Design the belt buckle of a toy soldier robot: a gold-coloured ornament with instrument-like detail, 60,000 a year. It sits on the flat front of the pelvis, a 2 mm ABS wall with two 3.1 mm holes 10 mm either side of the buckle's centre. The flat ends 12.5 mm above that centre and 9.5 mm below it; only a tongue 22.6 mm wide in the middle runs on down. Raised trim begins 24.5 mm to each side and another cover 24 mm above that centre, and a child pulling with 70 N must not get it off.

It carries no working load, so the questions are looks and grip. I mould it in ABS and spray it gold; a shallow relief takes paint evenly.

The plate is an octagon 39 × 34.6 mm and 5 mm high at its rim. Round studs at its sides bring the width to 48.6 mm, just inside the trim. The face is sunk to 4.4 mm within the rim. Dial, pointer, plate and a row of seven small studs stand on it, all with sloping sides so they leave the mould straight.

From behind it is hollowed to 2.7 mm, which leaves a 1.7 mm face and avoids a thick slab that would sink. The two side studs lie outside this hollow. Solid, at 8 mm across and up to 5.6 mm high, they would sink under the gold, so each has a core of its own from behind, 4 mm wide and 2.7 mm deep, which leaves 1.6 mm under the groove in its top. The 2 mm edge left round the hollow is the cement face. Its two sides and lower edge alone give (2 × 19 + 22) × 2 = 120 mm², so 70 N is only 0.6 MPa if it pulls evenly. The upper edge stands free, and a finger hooked there pulls 23.3 mm above the middle of that cement. With the cement's second moment of 9,700 mm⁴, this adds 70 × 23.3 × 15.5 / 9,700 = 2.6 MPa at the upper ends of the sides. The sum, 3.2 MPa, is still within the 5 MPa or so that cured solvent cement holds on ABS. The core in each stud takes 3 mm² from the side next to it, but the stud's own foot, left out of this sum, gives 22 mm² of cement at the same height. Two 3 mm pegs, 2.5 mm long, place it and go right through the wall.

The part in CadQuery (millimetres):

```python
"""Buckle."""

import math
import cadquery as cq

WALL = 2


def tan(degrees):
    return math.tan(math.radians(degrees))


def outline(z, inset):
    """The buckle's outline at height z, moved in by inset."""
    turn = math.degrees(math.atan2(17.3 - 9.5, 19.5 - 11))
    x, y = 11 - inset * tan(turn / 2), 9.5 - inset * tan(45 - turn / 2)
    w, h = 19.5 - inset, 17.3 - inset
    points = [(x, -h), (w, -y), (w, y), (x, h), (-x, h), (-w, y), (-w, -y), (-x, -h), (x, -h)]
    return cq.Sketch().polygon(points).vertices().fillet(max(1 - inset, 0.2)).moved(cq.Location((0, 0, z)))


def tiers(levels):
    """The outline through levels (z, inset)."""
    return cq.Workplane().placeSketch(*[outline(z, inset) for z, inset in levels]).loft(ruled=True)


def stroke(a, b, height):
    """A narrow strip from a to b."""
    dx, dy = b[0] - a[0], b[1] - a[1]
    return (
        cq.Workplane(origin=((a[0] + b[0]) / 2, (a[1] + b[1]) / 2, 4))
        .transformed(rotate=(0, 0, math.degrees(math.atan2(dy, dx))))
        .rect(math.hypot(dx, dy), 1.2)
        .extrude(height, taper=5)
    )


def turned(profile, x, y):
    """A profile of (radius, z) corners revolved about Z."""
    return (
        cq.Workplane("XZ")
        .polyline(profile)
        .close()
        .revolve(360, (0, 0), (0, 1))
        .rotate((0, 0, 0), (0, 0, 1), 37)
        .translate((x, y, 0))
    )


def make_buckle():
    buckle = tiers([(0, 0), (3.6, 0.1), (5, 1.3)])
    for x in (-20.3, 20.3):
        buckle = buckle.union(
            turned([(0, 0), (4, 0), (3.8, 4.8), (3, 5.2), (2.4, 4.3), (1.8, 4.3), (1.4, 5.6), (0, 5.6)], x, 8.5)
        )
    buckle = buckle.cut(tiers([(4.4, 2.6), (6, 2.6 - 1.6 * tan(10))]))

    # dial
    buckle = buckle.union(turned([(7.4, 4), (9.6, 4), (9.2, 5.8), (7.8, 5.8)], -4.5, -5))
    buckle = buckle.union(
        cq.Workplane(origin=(-4.5, -5, 4)).polarArray(8.8, 0, 360, 4).rect(2.4, 2.4).extrude(2.2, taper=8)
    )

    # pointer and plate
    buckle = buckle.union(stroke((-9.2, -9.7), (-6.6, -7.1), 1.2))
    buckle = buckle.union(
        cq.Workplane(origin=(0, 0, 4))
        .polyline([(4.5, -13.4), (10.4, -13.4), (15.6, -8.6), (15.6, -1.2), (8.4, -7.2)])
        .close()
        .extrude(0.9, taper=5)
    )

    bar = cq.Sketch().rect(21.4, 3.8).vertices().fillet(1.6)
    buckle = buckle.union(cq.Workplane(origin=(0, 10, 4)).placeSketch(bar).extrude(0.8, taper=5))
    buckle = buckle.union(
        cq.Workplane(origin=(0, 10, 4.5)).rarray(2.9, 1, 7, 1).circle(1.3).extrude(1.4, taper=15)
    )
    for a, b in (((6.5, -6.5), (14, 0)), ((7, 5.5), (10.5, 1.5)), ((10, 6.5), (13, 3))):
        buckle = buckle.union(stroke(a, b, 1.1))

    buckle = buckle.cut(tiers([(-1, WALL), (2.7, WALL + 3.7 * tan(1))]))
    # cores keep the side studs from sinking
    buckle = buckle.cut(
        cq.Workplane(origin=(0, 8.5, -1)).pushPoints([(-20.3, 0), (20.3, 0)]).circle(2).extrude(3.7, taper=1)
    )
    return buckle.union(
        cq.Workplane(origin=(0, 0, -2.5)).pushPoints([(-10, 0), (10, 0)]).circle(1.5).extrude(5.5)
    )


result = make_buckle()
```
